We need the upper arm of a wall lamp. It swings on an upright pivot and guides a sliding tube. Heights are from the housing's top.

**Pivot end:** a collar (bore 12.9 mm) sits from 1.2 to 11.2 mm up. Below the top come a bush of the same bore and two 1/2-28 nuts, the lower one ending 17.3 mm down.

**Line:** the arm's axis leaves the pivot axis 36 mm up and rises 15°. A lock body with a 12.8 mm socket fits over its end, 322 mm along. A brace is welded beneath, from 239 to 315 mm.

**Slide:** a 9.525 mm tube. Its tail, with the cord grip, moves between 26.5 and 170.5 mm along. A flat key, 20 × 2.1 mm with round ends, enters from one side at 184 mm.

The slide puts 3 N m on the mouth; the bush pulls with up to 160 N, 2.7 mm down. A 5 mm cord runs through. Dry rooms, 300 a year.

Collar, nuts and socket all suit a 12.7 mm tube, so the free choices are wall and bend. I use S355 steel with a 1.4 mm wall. The 9.9 mm bore then guides the slide with 0.375 mm of play, and the elbow sees 160 N × 44 mm on 127 mm³, or 55 MPa.

One draw bend of 25.4 mm radius, two diameters, makes the elbow. The leg stays straight to 16.5 mm above the housing, clear of the collar. The long run is straight from 19.5 mm on, 7 mm before the slide's tail at its innermost.

The leg reaches 19 mm into the housing, just past the lower nut. Its thread is cut on the tube's own diameter.

Welding the brace distorts the bore, so it is reamed afterwards. The key's slot, 20.05 × 2.15 mm, goes through one wall only and is milled after joining. The arm is then powder coated, with thread, bearing length and key slot masked: some 0.06 mm of powder on each flank would take 0.12 mm from the slot, and the key has only 0.05 mm of play.

CAD program (FreeCAD, mm):

```python
"""Upper arm. z counts from the housing's lower rim, 125 mm below its top; x counts from the wall."""

import FreeCAD as App
import Part
from FreeCAD import Vector
import math

INCH = 25.4
HOUSING_H = 125
AXIS_X = 39
TUBE_D, BEND_R = INCH / 2, INCH
TUBE_WALL = 1.4
TUBE_BORE = TUBE_D - 2 * TUBE_WALL
LEG_IN = 19
ELBOW_Z, RISE, ARM_RUN = 161, 15, 322
KEY_RUN = 184
KEY_L = 20
KEY_W = 2.1
KEY_FIT = 0.05
KEY_SLOT_L, KEY_SLOT_W = KEY_L + KEY_FIT, KEY_W + KEY_FIT


def along_arm(run):
    """(x, z) of a point on the arm's line."""
    rise = math.radians(RISE)
    return AXIS_X + run * math.cos(rise), ELBOW_Z + run * math.sin(rise)


# distance from the elbow's corner to either end of the bend
BEND_IN = BEND_R * math.tan(math.radians(90 - RISE) / 2)

foot = Vector(AXIS_X, 0, HOUSING_H - LEG_IN)
bend_start = Vector(AXIS_X, 0, ELBOW_Z - BEND_IN)
mid_angle = math.radians(180 - (90 - RISE) / 2)
bend_mid = bend_start + Vector(
    BEND_R * (1 + math.cos(mid_angle)), 0, BEND_R * math.sin(mid_angle)
)
x, z = along_arm(BEND_IN)
bend_end = Vector(x, 0, z)
x, z = along_arm(ARM_RUN)
tip = Vector(x, 0, z)

arm_line = Part.Wire([
    Part.LineSegment(foot, bend_start).toShape(),
    Part.Arc(bend_start, bend_mid, bend_end).toShape(),
    Part.LineSegment(bend_end, tip).toShape(),
])

tube = Part.Wire(Part.makeCircle(TUBE_D / 2, foot))
bore = Part.Wire(Part.makeCircle(TUBE_BORE / 2, foot))
arm = arm_line.makePipeShell([tube], True, False).cut(
    arm_line.makePipeShell([bore], True, False)
)

# for the key
r = KEY_SLOT_W / 2
h = KEY_SLOT_L / 2 - r
slot_outline = Part.Wire([
    Part.LineSegment(Vector(-h, 0, -r), Vector(h, 0, -r)).toShape(),
    Part.Arc(Vector(h, 0, -r), Vector(h + r, 0, 0), Vector(h, 0, r)).toShape(),
    Part.LineSegment(Vector(h, 0, r), Vector(-h, 0, r)).toShape(),
    Part.Arc(Vector(-h, 0, r), Vector(-h - r, 0, 0), Vector(-h, 0, -r)).toShape(),
])
key_slot = Part.Face(slot_outline).extrude(Vector(0, TUBE_D, 0))
x, z = along_arm(KEY_RUN)
key_slot.Placement = App.Placement(
    Vector(x, 0, z), App.Rotation(Vector(0, 1, 0), -RISE)
)

result = arm.cut(key_slot)
Part.show(result)
```
